On top of a swimming robot's head, a rubber fin stands in a slot between two foam-filled pockets. This part covers the pockets and steadies the fin where it leaves the hull. The datum is the middle of the top face's rear edge; x is across, y ahead, in mm.

- Top face: flat, 80 wide and 107 long. The part must not overhang it.
- Fin: 3 thick, on the centre line, passing through from y = 10 to 97. Its wider foot rests on this part from y = 2 to 105. Two M4 bolts across the hull hold it down, at y = 17 and 85, 8 below the top face.
- Slot in the hull: y = 8 to 99.
- Pockets: 23 × 48, centred at (±17.5, 55).
- Fastening points: two M5 countersunk screws at (±23, 25), heads 9.3 across.
- Fresh water to 3 m, frequent handling.
- Quantity: two a year.

Both screws sit near the rear, so the plate must stay flat over the 82 mm ahead of them. I use 3.04 mm aluminium 5052, laser-cut and anodised against the water.

The plate fills the 80 × 107 mm face and closes both pockets. Its corners have a 1 mm radius for the hands.

The slot is 91 mm long and 3.2 mm wide. That leaves 0.1 mm on each side of the fin, so the metal edges support the rubber just above the hull. The fin's foot overlaps the plate ahead of the slot and helps to hold that end down.

The 5.5 mm screw holes are countersunk to 9.4 mm, so the heads do not stand out. The sink takes 1.95 mm of the thickness and leaves about 1.1 mm of straight hole.

The plate weighs about 67 g high on the fish, which the trim below has to balance.

The part in FreeCAD (millimetres):

```python
"""Top plate. The brief's datum lies at x = 2.5, y = 33, z = 0; the underside is at z = 0."""

import FreeCAD as App
import Part
from FreeCAD import Vector

COVER_T = 5
HEAD_W = 85
HEAD_RIGHT = HEAD_W / 2
HEAD_LEFT = COVER_T - HEAD_RIGHT
HEAD_MID = (HEAD_LEFT + HEAD_RIGHT) / 2
HEAD_BACK = 33
HEAD_BROW = 140
PLATE_T = 3.04
PLATE_SCREWS = [(HEAD_MID + side * 23, 58) for side in (-1, 1)]
PLATE_HOLE = 5.5
PLATE_SINK = 9.4
PLATE_SLOT_W = 3.2
DORSAL_SLOT_Y = (41, 132)

plate = Part.makeBox(HEAD_RIGHT - HEAD_LEFT, HEAD_BROW - HEAD_BACK, PLATE_T, Vector(HEAD_LEFT, HEAD_BACK, 0))
plate = plate.makeFillet(1, [e for e in plate.Edges if e.BoundBox.ZLength > PLATE_T / 2])

slot_r = PLATE_SLOT_W / 2
left, right = HEAD_MID - slot_r, HEAD_MID + slot_r
back, front = DORSAL_SLOT_Y[0] + slot_r, DORSAL_SLOT_Y[1] - slot_r
slot = Part.Wire([
    Part.LineSegment(Vector(right, back, 0), Vector(right, front, 0)).toShape(),
    Part.Arc(Vector(right, front, 0), Vector(HEAD_MID, DORSAL_SLOT_Y[1], 0), Vector(left, front, 0)).toShape(),
    Part.LineSegment(Vector(left, front, 0), Vector(left, back, 0)).toShape(),
    Part.Arc(Vector(left, back, 0), Vector(HEAD_MID, DORSAL_SLOT_Y[0], 0), Vector(right, back, 0)).toShape(),
])
plate = plate.cut(Part.Face(slot).extrude(Vector(0, 0, PLATE_T)))

sink_depth = (PLATE_SINK - PLATE_HOLE) / 2  # 90 degree countersink
for x, y in PLATE_SCREWS:
    plate = plate.cut(Part.makeCylinder(PLATE_HOLE / 2, PLATE_T, Vector(x, y, 0)))
    plate = plate.cut(Part.makeCone(PLATE_HOLE / 2, PLATE_SINK / 2, sink_depth, Vector(x, y, PLATE_T - sink_depth)))

result = plate
Part.show(result)
```
